Design the right-handed propeller of a small flooded thruster. It sits directly on the motor's rotating bell.

From the bell's closed end face, on the shaft's axis:
- The bell is 28 mm across and 20.5 mm long. A boss 9 mm across stands 4.5 mm out of the closed end.
- Two M3 threads in that end, at a radius of 9 mm. Four 3.5 mm vent holes at the same radius, 25° either side of the line square to the threads, must stay open.
- A fixed hub begins 22 mm away, past the open end.
- The duct's bore is 56 mm, from 0.5 to 28.5 mm.
- A fairing 32 mm across is screwed on behind the closed end.

Duty: 4,000 rpm both ways, 16 N of thrust, 19 N at peak, with 0.4 N m at most. Fresh water cools the motor. Eight a year, no moulds.

Thin twisted blades with a smooth skin, eight a year: tough resin, printed with the hub's open side up.

The hub is a cup over the bell, 32 mm across to match the fairing, with 0.2 mm of play round the bell and a 1.8 mm wall. Its 3 mm floor is centred on the boss and has holes for the two screws and the four vents. The rim ends level with the bell, 1.5 mm short of the fixed hub.

Three blades reach 54 mm, 1 mm inside the duct. Their pitch is 65 mm, or 4.3 m/s at 4,000 rpm. In the ring between hub and duct, 16 N needs a jet of about 3.1 m/s, so there is room for slip.

The blades thin from 2.3 mm at the hub to about 1.5 mm at the tip. At peak each carries about 9 N, some 6 mm out from the hub. That is roughly 5 MPa at the root, small for a tough resin.

The part in CadQuery (millimetres):

```python
"""Right propeller."""

import math
import cadquery as cq

CLEAR = {2.2: 2.6, 2.5: 2.7, 2.9: 3.2, 3: 3.4, 4: 4.5, 4.2: 4.5, 5: 5.5}
PORT, STARBOARD = -1, 1
SIDES = (PORT, STARBOARD)
EDGE = 0.5
DUCT_L = 28
HUB_D = 32
PRINT_PLAY = 0.4
FLUSH_D, FLUSH_R, FLUSH_ANGLE = 3.5, 9, 25  # holes through bell, hub and tail cone, which let air out and water in
ROTOR_D = 28
ROTOR_L = 20.5
ROTOR_Z = -14.5
ROTOR_BOSS_D = 9
ROTOR_SCREW_R = 9
PROP_D, PROP_PITCH, PROP_END, BLADES, BLADE_Z, BLADE_EDGE = 54, 65, 3, 3, -3, 0.8
BLADE_SECTIONS = ((11, 19, 2.6), (20, 26, 2), (28, 20, 1.4))  # radius, chord, thickness


def circle_of(d, count, first=0):
    return [(d / 2 * math.cos(a), d / 2 * math.sin(a)) for a in (math.radians(first + 360 * k / count) for k in range(count))]


ROTOR_HOLES = [(0, s * ROTOR_SCREW_R) for s in SIDES]
FLUSH_HOLES = [p for s in SIDES for p in circle_of(2 * FLUSH_R, 2, s * FLUSH_ANGLE)]


def blade_section(r, chord, thick):
    lean = math.atan2(PROP_PITCH, 2 * math.pi * r)
    plane = cq.Plane(origin=(r, 0, BLADE_Z), xDir=(0, math.cos(lean), math.sin(lean)), normal=(1, 0, 0))
    return (
        cq.Workplane(plane)
        .moveTo(-chord / 2, BLADE_EDGE / 2)
        .lineTo(-chord / 2, -BLADE_EDGE / 2)
        .lineTo(chord / 2, -BLADE_EDGE / 2)
        .lineTo(chord / 2, BLADE_EDGE / 2)
        .threePointArc((0, thick - BLADE_EDGE / 2), (-chord / 2, BLADE_EDGE / 2))
        .close()
        .val()
    )


def make_right_propeller():
    """Its hub fits over the rotor's bell. z = 0 is the middle of the duct; the bell's closed end face is at z = -14.5, its open end up."""
    end = ROTOR_Z - PROP_END
    # the cylinders' seams are turned to -x, clear of the blades
    tips = cq.Workplane("XY").circle(PROP_D / 2).extrude(DUCT_L / 2, both=True).rotate((0, 0, 0), (0, 0, 1), 180)
    blade = cq.Workplane(obj=cq.Solid.makeLoft([blade_section(*s) for s in BLADE_SECTIONS])).intersect(tips)

    propeller = (
        cq.Workplane("XY")
        .circle(HUB_D / 2)
        .extrude(PROP_END + ROTOR_L)
        .rotate((0, 0, 0), (0, 0, 1), 180)
        .translate((0, 0, end))
    )
    for k in range(BLADES):
        propeller = propeller.union(blade.rotate((0, 0, 0), (0, 0, 1), 360 * k / BLADES))

    r, top = (ROTOR_D + PRINT_PLAY) / 2, ROTOR_Z + ROTOR_L
    bell = (
        cq.Workplane("XZ")
        .polyline([(0, ROTOR_Z), (r, ROTOR_Z), (r, top - EDGE), (r + EDGE, top), (0, top)])
        .close()
        .revolve(360, (0, 0, 0), (0, 1, 0))
    )
    return (
        propeller.cut(bell)
        .pushPoints([(0, 0)])
        .hole(ROTOR_BOSS_D + PRINT_PLAY)
        .pushPoints(ROTOR_HOLES)
        .hole(CLEAR[3])
        .pushPoints(FLUSH_HOLES)
        .hole(FLUSH_D)
    )


result = make_right_propeller()
```
